A pipetting robot's wall needs a surround that joins its front panel to the frame behind and closes both sides and the top. From the middle of the base's top at the panel's front face (y rearward, z up), the panel is 450 wide, 311 high, R30 at the top corners and 4 thick; the two become one piece. The frame plate's back lies at y = 46.5, with M3 threads at x = ±214, z = 48, 148 and 248, and at x = -125, 0 and 125, z = 300. A flat rear cover lies at y = 48.5 and shares those threads. The surround is lowered over the frame and should hide the sides of the 10 mm base. Inside it, frame plate and base are 441 wide; the plate's top is at z = 306.5, with R25.5 at its corners, and the base ends at y = 46.2. A 16 mm stop button, struck by hand, sits in the right side at y = 25, z = 256. Yearly need: 300.

One strip of 2 mm 5052 does it: laser cut, flanged on the brake, then rolled at the two top corners to R30 outside. 5052 takes the flanges' 2 mm inside radius, where 6061-T6 would tend to crack.

The strip runs from the panel's back to y = 48.5 and down to 9 below the base's top. Flanges 18 wide turn inward at the rear, stiffen the sides against the stop button and lie on the frame plate, clamped under the rear cover. They end 4 short of the rolled corners with 2 mm reliefs, because a flange would buckle round the roll.

Welding draws the sheet, so the screw holes are 6 wide for M3. Only the top middle one is a slot, 3.8 wide, and it centres the surround sideways.

The model, in CadQuery:

```python
"""Wall rim. Here z = 0 lies 248 above the base's top; x and y are the brief's."""

import cadquery as cq

SHEET = 1.5
ARM_Z = 276
FOOT_H = 18
WIDTH = 450
BASE_T = 10
DECK_Z = FOOT_H + BASE_T
WALL_T = 50
WALL_TOP = 63
WALL_R = 30
PANEL_T = 4
WALL_FOOT = DECK_Z - ARM_Z
RIM_T, RIM_FOOT, RIM_FLANGE, RIM_RELIEF, RIM_HOLE = 2, WALL_FOOT - BASE_T + 1, 18, 2, 6
RIM_BACK = WALL_T - SHEET
RIB_X = 214
COVER_SCREWS = [(x, z) for x in (-RIB_X, RIB_X) for z in (-200, -100, 0)] + [(x, WALL_TOP - 11) for x in (-125, 0, 125)]
STOP = (WALL_T / 2, 8, 16.2)


def slab(x0, x1, y0, y1, z0, z1):
    return (
        cq.Workplane("XY")
        .box(abs(x1 - x0), abs(y1 - y0), abs(z1 - z0))
        .translate(((x0 + x1) / 2, (y0 + y1) / 2, (z0 + z1) / 2))
    )


def bent(plane, x, y, down, left, t, radius):
    """The section of a bent strip with its outer corner at (x, y) and legs running down and left."""
    outer = radius + t
    return (
        plane.moveTo(x, y - down)
        .lineTo(x, y - outer)
        .tangentArcPoint((-outer, outer))
        .lineTo(x - left, y)
        .lineTo(x - left, y - t)
        .lineTo(x - outer, y - t)
        .tangentArcPoint((radius, -radius))
        .lineTo(x - t, y - down)
        .close()
    )


side, spring, crown = WIDTH / 2, WALL_TOP - WALL_R, WIDTH / 2 - WALL_R  # where the rolled corners begin
start, short = RIM_BACK - 2 * RIM_T, 2 + RIM_RELIEF
inner_r = WALL_R - RIM_T
back = cq.Workplane("XZ", origin=(0, RIM_BACK, 0))  # extrudes toward the front

rim = (
    back.moveTo(side, RIM_FOOT)
    .lineTo(side, spring)
    .tangentArcPoint((-WALL_R, WALL_R))
    .lineTo(-crown, WALL_TOP)
    .tangentArcPoint((-WALL_R, -WALL_R))
    .lineTo(-side, RIM_FOOT)
    .lineTo(-side + RIM_T, RIM_FOOT)
    .lineTo(-side + RIM_T, spring)
    .tangentArcPoint((inner_r, inner_r))
    .lineTo(crown, WALL_TOP - RIM_T)
    .tangentArcPoint((inner_r, -inner_r))
    .lineTo(side - RIM_T, RIM_FOOT)
    .close()
    .extrude(RIM_BACK - PANEL_T)
)
rim = rim.cut(slab(-WIDTH, WIDTH, start, WALL_T, RIM_FOOT, spring - 2))
rim = rim.cut(slab(2 - crown, crown - 2, start, WALL_T, spring, WALL_TOP))
rim = rim.cut(slab(-WIDTH, WIDTH, start - 2, WALL_T, spring - short, spring - 2))  # bend reliefs
for s in (-1, 1):
    rim = rim.cut(slab(s * (crown - short), s * (crown - 2), start - 2, WALL_T, spring, WALL_TOP))

# rear flanges
flange = bent(
    cq.Workplane("XY", origin=(0, 0, RIM_FOOT)), side, RIM_BACK, RIM_BACK - start + 1, RIM_FLANGE, RIM_T, RIM_T
).extrude(spring - short - RIM_FOOT)
top_flange = bent(
    cq.Workplane("YZ"), RIM_BACK, WALL_TOP, RIM_FLANGE, RIM_BACK - start + 1, RIM_T, RIM_T
).extrude(crown - short, both=True)
rim = rim.union(flange).union(flange.mirror("YZ")).union(top_flange)

rim = rim.cut(back.pushPoints([(x, z) for x, z in COVER_SCREWS if x]).circle(RIM_HOLE / 2).extrude(RIM_T))
# the middle screw centres the surround; the other holes take up what welding draws
rim = rim.cut(back.pushPoints([(x, z) for x, z in COVER_SCREWS if not x]).slot2D(RIM_HOLE, 3.8, 90).extrude(RIM_T))
rim = rim.cut(
    cq.Workplane("YZ", origin=(side, 0, 0)).pushPoints([STOP[:2]]).circle(STOP[2] / 2).extrude(-RIM_T)
)

result = rim
```
